- Fills the gap between a sweeper's nose cover and its left side brush, so that shoelaces and fingers don't get to the turning drum.
- Datum: brush axis at floor level. Angles run from straight outward toward the front.
- Brush drum: 172 mm across; while sweeping, its top is at about z 86 in front and 92 at the side. Its rim is 200 mm across, with its outer edge at about z 49 in front and 57 at the side while sweeping, and rises to z 86 when the brush is lifted.
- Nose cover's lower edge: z 120 in front, rising to 142 at the side. Its outside is about 143 mm from the axis in front and 110 mm at the side.
- Two steel straps with M4 nuts: at 120°, z 109, and at 6°, z 125; their outer faces lie 106.5 mm from the axis.
- Light knocks, thrown grit, wet.
- 2,000 a year.

The gap follows the brush, so the guard is a curved band round the brush's axis: 110 mm outside radius, 3 mm thick, over 127° from the inner front to the side. That radius clears the sweeping drum by about 20 mm and puts the band just outside the straps.

Its lower edge is at z 92 in front, 6 mm above the rim at full lift, and at z 113 at the side. The upper edge climbs toward the side with the nose's edge and stays within 2 mm of its height, but in front the nose's wall stands 30 mm farther out.

The band alone wouldn't keep fingers and shoelaces from the drum. While the brush sweeps, the whole drum lies below the band, behind an opening 43 mm high in front and 56 mm at the side. So a rubber skirt, cut from 3 mm sheet, is bonded to the lowest 10 mm of its outside and hangs to z 40 in front and z 52 at the side. That is 9 mm and 5 mm below the rim's edge, because the brush is let down farther as its bristles wear, and the edge then sinks to about z 42 and z 53. New bristles still pass about 4 mm or more under the skirt. Seven slits, 31 mm apart, from its lower edge to just below the band, let it give way when the brush is lifted or changed. At full lift the bristles push its front edge about 35 mm outward; unslit, it would have to stretch by a third there, and would press them back toward the floor. A finger that pushes can still part the strips, so a label beside the brush must warn of the turning drum.

PC-ABS takes knocks and matches a cover. The band leans by 1°, which is the draft for a plain two-part mould that opens upward. The two screw holes point in directions 114° apart, and each would need its own slide. Drilling two 4.5 mm holes afterwards is cheaper at this number.

The model, in CadQuery:

```python
"""Left guard, drawn in its place on the sweeper: the brush's axis stands at x 177, y -236, and z 0 is the floor.

+x points outward and -y to the front, so angles toward the front are negative here.
"""

import math
import cadquery as cq


def sin(degrees):
    return math.sin(math.radians(degrees))


def cos(degrees):
    return math.cos(math.radians(degrees))


def tan(degrees):
    return math.tan(math.radians(degrees))


WALL = 3
GUARD_R, GUARD_SPAN, GUARD_SCREWS = 110, (-125, 2), [(-120, 109), (-6, 125)]  # angle round the brush, height
GUARD_EDGE = [(-360, 92), (-305, 92), (-233, 114), (-233, 140), (-300, 121.5), (-360, 120)]
GUARD_BEND = 90  # radius of the lower edge's bend
SKIRT_EDGE, SKIRT_LAP, SKIRT_STRIPS = [(-360, 39), (-233, 52)], 10, 8  # the rubber skirt's lower edge, its bonded height on the band, and the strips between its slits
BRUSH_AT = (177, -236, 66)


def side_view(points, bend):
    """A prism across the guard on an outline (y, z), rounded at the corner bend."""
    return (
        cq.Workplane("YZ")
        .polyline(points).close()
        .extrude(320)
        .edges(cq.selectors.NearestToPointSelector((160, *bend)))
        .fillet(GUARD_BEND)
    )


def guard_wall(radius, half=90):
    """A conical wall round the brush; radius is its inside at z 120."""
    low, high = radius - half * tan(1), radius + half * tan(1)
    return (
        cq.Workplane("XZ", origin=(*BRUSH_AT[:2], 0))
        .polyline([(-low, 120 - half), (-low - WALL, 120 - half), (-high - WALL, 120 + half), (-high, 120 + half)])
        .close()
        .revolve(360, (0, 0), (0, 1))
    )


def guard_fan(grow=0.0):
    """The plan of the sector in which band and skirt stand, its two straight ends moved outward by grow."""
    start, end = GUARD_SPAN
    back = grow / sin((end - start) / 2)
    x = BRUSH_AT[0] - back * cos((start + end) / 2)
    y = BRUSH_AT[1] - back * sin((start + end) / 2)
    return [(x, y), *((x + 150 * cos(a), y + 150 * sin(a)) for a in (start, -80, -40, end))]


def guard_band():
    # the ends draft by 1 degree and are true to the sector at z 110
    sector = (
        cq.Workplane("XY", origin=(0, 0, 70))
        .polyline(guard_fan(-40 * tan(1))).close()
        .workplane(offset=100)
        .polyline(guard_fan(60 * tan(1))).close()
        .loft(ruled=True)
    )
    band = guard_wall(GUARD_R - WALL).intersect(side_view(GUARD_EDGE, GUARD_EDGE[1])).intersect(sector)
    for angle, z in GUARD_SCREWS:
        radius = GUARD_R - (120 - z) * tan(1)
        plane = cq.Plane(
            origin=(BRUSH_AT[0] + radius * cos(angle), BRUSH_AT[1] + radius * sin(angle), z),
            xDir=(-sin(angle), cos(angle), 0),
            normal=(cos(angle), sin(angle), 0),
        )
        band = band.cut(cq.Workplane(plane).circle(4.5 / 2).extrude(5, both=True))
    return band


def guard_skirt():
    """A rubber strip round the band's outside; its slits end just below the band."""
    (_, low), (bend, _), (side, high) = GUARD_EDGE[:3]
    top = [(y, z + SKIRT_LAP) for y, z in GUARD_EDGE[:3]]
    sector = cq.Workplane("XY", origin=(0, 0, 30)).polyline(guard_fan()).close().extrude(100)
    skirt = guard_wall(GUARD_R).intersect(side_view([*SKIRT_EDGE, *top[::-1]], top[1])).intersect(sector)
    for k in range(1, SKIRT_STRIPS):
        angle = GUARD_SPAN[0] + (GUARD_SPAN[1] - GUARD_SPAN[0]) * k / SKIRT_STRIPS
        band = max(low, high + (BRUSH_AT[1] + GUARD_R * sin(angle) - side) * (high - low) / (side - bend))  # the band's lower edge at this slit
        slit = (
            cq.Workplane("XY")
            .box(150, 1, band - 3 - 30, centered=False)
            .rotate((0, 0, 0), (0, 0, 1), angle)
            .translate((*BRUSH_AT[:2], 30))
        )
        skirt = skirt.cut(slit)
    return skirt


result = guard_band().union(guard_skirt())  # rubber, bonded on afterwards; the PC-ABS moulding is complete without it
```
